- We need 30,000 a year of a small support for the top end of a gear pin in a wing servo.
- Pin: hardened steel, 1.2 mm h4. It does not turn. Measured from the support's underside, its tip stands at 1.4 mm and has a 0.3 mm chamfer. It is pushed in blind at assembly and must come out for service.
- Load: 70 N sideways when the servo stalls.
- Round it: a cover of glass-filled nylon, which should carry no more than 25 MPa for long. A bearing pocket in that cover begins 2.6 mm from the pin's axis. Above the support the cover has a 1.2 mm hole for the pin's tip, which ends 1.6 mm from the support's underside.
- Below it: a steel gear turns with 0.05 mm of end play and may rub on the underside.
- Greased, dry surroundings.

Straight in nylon, the pin would press 70 N on to about 0.8 × 1.2 mm, or 73 MPa, three times what the cover may carry. A metal bush spreads that load. Free-cutting brass turns quickly from bar, and its underside can serve as the gear's greased thrust face.

The body is 3.6 mm across and 1.25 long. A 0.4 mm rim of 4.0 mm at the top keys it in the nylon, so it cannot be drawn out downward. With 0.15 mm of the body standing proud, the nylon sees 70 / (4.0 × 0.4 + 3.6 × 0.7) = 17 MPa. The rim still leaves 0.6 mm of nylon before the bearing pocket.

The bore is reamed to a push fit on the pin. A 0.3 mm, 45° mouth guides the pin in when the cover goes on.

CAD program (OpenSCAD, mm):

```openscad
// Pin bush. Moulded into the top cover, and keyed there by its rim; its underside is the thrust face of the gear below

$fn = 96;

LEAD_IN = 0.3;  // at the mouth of each seat
PIN_D = 1.2;
BUSH_D = 3.6;
BUSH_L = 1.25;
BUSH_RIM_D = 4.0;
BUSH_RIM_T = 0.4;
eps = 0.01;

// A round through seat with a lead-in at its mouth, flare times as wide as deep
module seat(d, depth, lead = LEAD_IN, flare = 0.5) {
    mouth_r = d / 2 + lead * flare;
    rotate_extrude()
        polygon([
            [0, -eps],
            [mouth_r, -eps],
            [mouth_r, 0],
            [d / 2, lead],
            [d / 2, depth + eps],
            [0, depth + eps]
        ]);
}

module bush() {
    difference() {
        union() {
            cylinder(d = BUSH_D, h = BUSH_L);
            translate([0, 0, BUSH_L - BUSH_RIM_T])
                cylinder(d = BUSH_RIM_D, h = BUSH_RIM_T);
        }
        seat(PIN_D, BUSH_L, flare = 1);
    }
}

bush();
```
